To set a breaker's short-circuit trip, an electrician turns this part through 270° with a screwdriver, and it has to stay where it is left. Heights are in mm from the breaker's back: it stands on a lid at 83 that has a 3.25 pivot hole, under a cover whose ceiling is at 92 and whose 10.9 hole opens at 96.4, inside a scale of nine ticks over 270°. A plunger with a 3 mm nose, 4.7 from the axis, pushes up with 4.3 N and is to be held at 85 on the low setting and 3.8 higher on the high one; a wave spring, 15 across, fitted 0.9 high under the ceiling, presses down with about 10 N, and a 3.2 stop post hangs from the ceiling to 89.2, 9.3 from the axis. Three go into each breaker, 6,000 a year.

Turning has to become lift, so the underside is a helical ramp of 3.8 over 270°. It runs on for 25° at the high end, more than the 19° that half the plunger's nose covers, so the nose never meets the step. At the low end it runs on for 18° and then lies flat, with no step in the nose's reach.

The setting must hold. The plunger turns the dial back with 4.3 x 5.07 / 2π = 3.5 N mm, where 5.07 is the ramp's pitch. The wave spring's friction on the shoulder, at a coefficient of 0.2, is about 10 x 0.2 x 6.4 = 13 N mm.

It is pressed from melamine, hard and insulating. The mould parts at the shoulder, at 91.1, and every face opens up or down from there.

The cam is 15 across, as the spring is. A 5 stem stands on the lid, with a 3 pilot in its hole. The 10.4 head fills the cover's hole and has a slot 1.4 wide. A lug of 70° meets the post, which takes up another 20°; 270° of travel is left.

The slot alone could be misread: it looks the same half a turn on, where the plunger stands 5.07 / 2 = 2.5 higher. So each dial gets a dot of white paint, 1.5 across, once it is fitted and stands on the low setting: beside the end of the slot that lies at the scale's low tick. From then on that end points to the setting. The dot isn't moulded in, because one of a breaker's three dials is fitted half a turn round from the others, and there the slot's other end is the pointer.

The model, in FreeCAD:

```python
"""Dial. The helical ramp on its underside sets the plunger's height, and so the magnet's gap."""

import FreeCAD as App
import Part
from FreeCAD import Vector
from math import asin, cos, degrees, radians, sin, tan


def polar(length, angle, z):
    return Vector(length * cos(radians(angle)), length * sin(radians(angle)), z)


DRAFT = 0.6  # degrees
WAVE_GAP = 0.9  # fitted height of the wave spring, about half its travel
CEILING = 92
FACE = 97
DIAL_OFFSET = 4.7
DIAL_D = 10.4
DIAL_SLOT, DIAL_SLOT_TURN = (1.4, 1.8), 50  # width, depth
TRIP_TOP = 80
LID_T = 3
LID_TOP = TRIP_TOP + LID_T
PLUNGER_TIP = 3
CAM_D, CAM_H = 15, 85
CAM_RISE, CAM_RUNOUT, DIAL_TURN = 3.8, 25, 270
DIAL_STEM, DIAL_LUG_R, DIAL_LUG_H = 5, 10, 89.2
DIAL_STOP_R, DIAL_STOP_D = 9.3, 3.2


def drafted(d, ends):
    """A round that narrows by the draft from its first end to its second."""
    height = abs(ends[1] - ends[0])
    way = Vector(0, 0, 1 if ends[1] > ends[0] else -1)
    return Part.makeCone(d / 2, d / 2 - height * tan(radians(DRAFT)), height, Vector(0, 0, ends[0]), way)


top, shoulder, pitch = FACE - 0.2, CEILING - WAVE_GAP, CAM_RISE * 360 / DIAL_TURN
rim, flank = CAM_H - pitch * CAM_RUNOUT / 360, degrees(asin(DIAL_STOP_D / 2 / DIAL_STOP_R))

# Ramp: a rectangle swept up a left-handed helix
helix = Part.makeHelix(pitch, pitch * (DIAL_TURN + 2 * CAM_RUNOUT) / 360, DIAL_OFFSET, 0, True)
inner = DIAL_STEM / 2 - 0.4
outer = inner + CAM_D / 2 - 1
low = -(pitch - 0.2)
profile = Part.makePolygon([
    Vector(inner, 0, low),
    Vector(outer, 0, low),
    Vector(outer, 0, 0),
    Vector(inner, 0, 0),
    Vector(inner, 0, low),
])
ramp = Part.Wire(helix).makePipeShell([profile], True, True)
ramp.Placement = App.Placement(Vector(0, 0, rim), App.Rotation(Vector(0, 0, 1), CAM_RUNOUT - 90))

cam = drafted(CAM_D, (shoulder, rim + 0.1)).cut(ramp)

# Lug
angles = (90 + flank, 90 + (360 - DIAL_TURN) / 2, 450 - DIAL_TURN - flank)
centre = Vector(0, 0, DIAL_LUG_H)
outline = [centre] + [polar(DIAL_LUG_R, a, DIAL_LUG_H) for a in angles] + [centre]
lug = Part.Face(Part.makePolygon(outline)).extrude(Vector(0, 0, shoulder - DIAL_LUG_H))

stem = drafted(DIAL_STEM, (shoulder, LID_TOP))
tip_end = TRIP_TOP + 0.5
tip = Part.makeCylinder(PLUNGER_TIP / 2, shoulder - tip_end, Vector(0, 0, tip_end))
head = drafted(DIAL_D, (shoulder, top))
dial = cam.multiFuse([lug, stem, tip, head]).removeSplitter()

# Screwdriver slot, right across the head; once fitted, a paint dot marks the end that points to the setting
slot = Part.makeBox(2 * DIAL_D, DIAL_SLOT[0], DIAL_SLOT[1] + 1,
                    Vector(-DIAL_D, -DIAL_SLOT[0] / 2, top - DIAL_SLOT[1]))
slot.rotate(Vector(0, 0, 0), Vector(0, 0, 1), DIAL_SLOT_TURN)

result = dial.cut(slot)
Part.show(result)
```
